Please design the plate that closes the top of a small humanoid's torso and carries its shoulder drives and neck. Datum: the torso's centre line for x, sideways, and the hips' yaw axes for y, rearward.

- Four M4 tie rods at x ±74.5, y -23 and 76, each in a 7 mm column below.
- Two shoulder mounts, feet 40 wide and 54 long, open between x ±44 and ±74, y 0 and 37, M3 threads at x ±47 and ±71, y -4 and 41.
- Neck pedestal, pilot holes for 2.9 mm tapping screws at x ±7, y -3 and 21.
- A camera plug 23.3 mm across passes at (0, 47), beside other leads, in a bush for a 30 mm hole.
- Two snap-in switches, cut-out 19.2 x 13, at (±42, 63).
- A circuit board on two M3 standoffs at (±18, 62.5).

The arms turn outside x = ±82.5. In a fall each shoulder passes up to 7.5 N m about the fore-aft axis. Indoors; keep it light. Four a year.

All the interfaces lie in one plane, so a flat plate does the job: 5052-H32, 2.5 mm, laser-cut with no bends. At four a year a program is all the tooling it needs.

The outline is 162 x 119 mm. It covers all four columns and stays 1.5 mm inside the arms' plane on each side.

In a fall a shoulder mount tips about the edge of its foot, and the farther screw pair, 32 mm away, holds it: 7500 / 32 = 234 N, or 117 N a screw. The plate therefore keeps at least 2.7 mm of metal round those holes, and the 5.5 mm screw heads bear on it in full.

Metal goes where nothing bears. There is a 37 x 30 mm window under each shoulder mount, between its screws, and three more windows on each side of the centre line. Their corner radii of 5 mm or more avoid sharp notches.

The standoffs are pressed into 4.2 mm holes, so the board can be changed without holding nuts under the deck.

The part in build123d (millimetres):

```python
"""Top deck."""

from build123d import *

SHEET = 2.5
CLEAR = {2: 2.2, 2.2: 2.4, 2.5: 2.7, 2.9: 3.2, 3: 3.2, 4: 4.4}  # clearance hole by screw size
CLINCH_HOLE = {3: 4.2, 4: 5.4}
CORNER_R = 2  # half the radius of the deck's outer corners
PLUG_HOLE = 30
TORSO_W = 162
ROD_X = 74.5
ROD_Y = 49.5
FRAME_Y = 26.5
RODS = [(x, FRAME_Y + y) for x in (-ROD_X, ROD_X) for y in (-ROD_Y, ROD_Y)]
WINDOW_R = 5
DECK_WINDOWS = [(16, 35, -22, 34), (41, 66, -27, -14), (57, 74, 51, 69)]
HUB_STRIP = 9.5
HUB_SCREWS = [(HUB_STRIP, y) for y in (-18, 18)]
DECK_FRONT, DECK_REAR = -33, 86
SWITCH_X = 42
SWITCH_Y = 63
SWITCH_CUT = (19.2, 13)
SWITCH_CORNER_R = 1.2
NECK_CABLE_Y, ARM_HUB_Y = 47, 72
SHOULDER_X = 59
SHOULDER_Y = -4
MOUNT_SCREWS = [(u, v) for u in (0, 45) for v in (-12, 12)]
MOUNT_WINDOW = (4, 41, -15, 15, 5.5)
NECK_Y = -4
PEDESTAL_SCREWS = [(u, v) for u in (1, 25) for v in (-7, 7)]
CUT = Mode.SUBTRACT


def span(x0, x1, y0, y1, radius=0):
    """A rectangle between its edges."""
    with BuildSketch() as sketch:
        with Locations(((x0 + x1) / 2, (y0 + y1) / 2)):
            Rectangle(abs(x1 - x0), abs(y1 - y0))
        if radius:
            fillet(sketch.vertices(), radius)
    return sketch.sketch


def discs(d, points):
    with BuildSketch() as sketch:
        with Locations(*points):
            Circle(d / 2)
    return sketch.sketch


def both_sides(x0, x1, y0, y1, radius=WINDOW_R):
    """A window and its mirror image."""
    with BuildSketch() as sketch:
        for side in (-1, 1):
            add(span(side * x0, side * x1, y0, y1, radius))
    return sketch.sketch


with BuildPart() as deck:
    with BuildSketch():
        add(span(-TORSO_W / 2, TORSO_W / 2, DECK_FRONT, DECK_REAR, 2 * CORNER_R))
        add(discs(CLEAR[4], RODS), mode=CUT)
        add(discs(CLEAR[3], [(s * SHOULDER_X + v, SHOULDER_Y + u) for s in (-1, 1) for u, v in MOUNT_SCREWS]), mode=CUT)
        add(discs(CLEAR[2.9], [(v, NECK_Y + u) for u, v in PEDESTAL_SCREWS]), mode=CUT)
        add(discs(PLUG_HOLE, [(0, NECK_CABLE_Y)]), mode=CUT)
        add(discs(CLINCH_HOLE[3], [(y, ARM_HUB_Y - x) for x, y in HUB_SCREWS]), mode=CUT)
        with Locations(*[Location((s * SHOULDER_X, SHOULDER_Y), 90) for s in (-1, 1)]):
            add(span(*MOUNT_WINDOW), mode=CUT)
        with Locations((-SWITCH_X, SWITCH_Y), (SWITCH_X, SWITCH_Y)):
            RectangleRounded(*SWITCH_CUT, SWITCH_CORNER_R, mode=CUT)
        for window in DECK_WINDOWS:
            add(both_sides(*window), mode=CUT)
    extrude(amount=SHEET)

result = deck.part
```
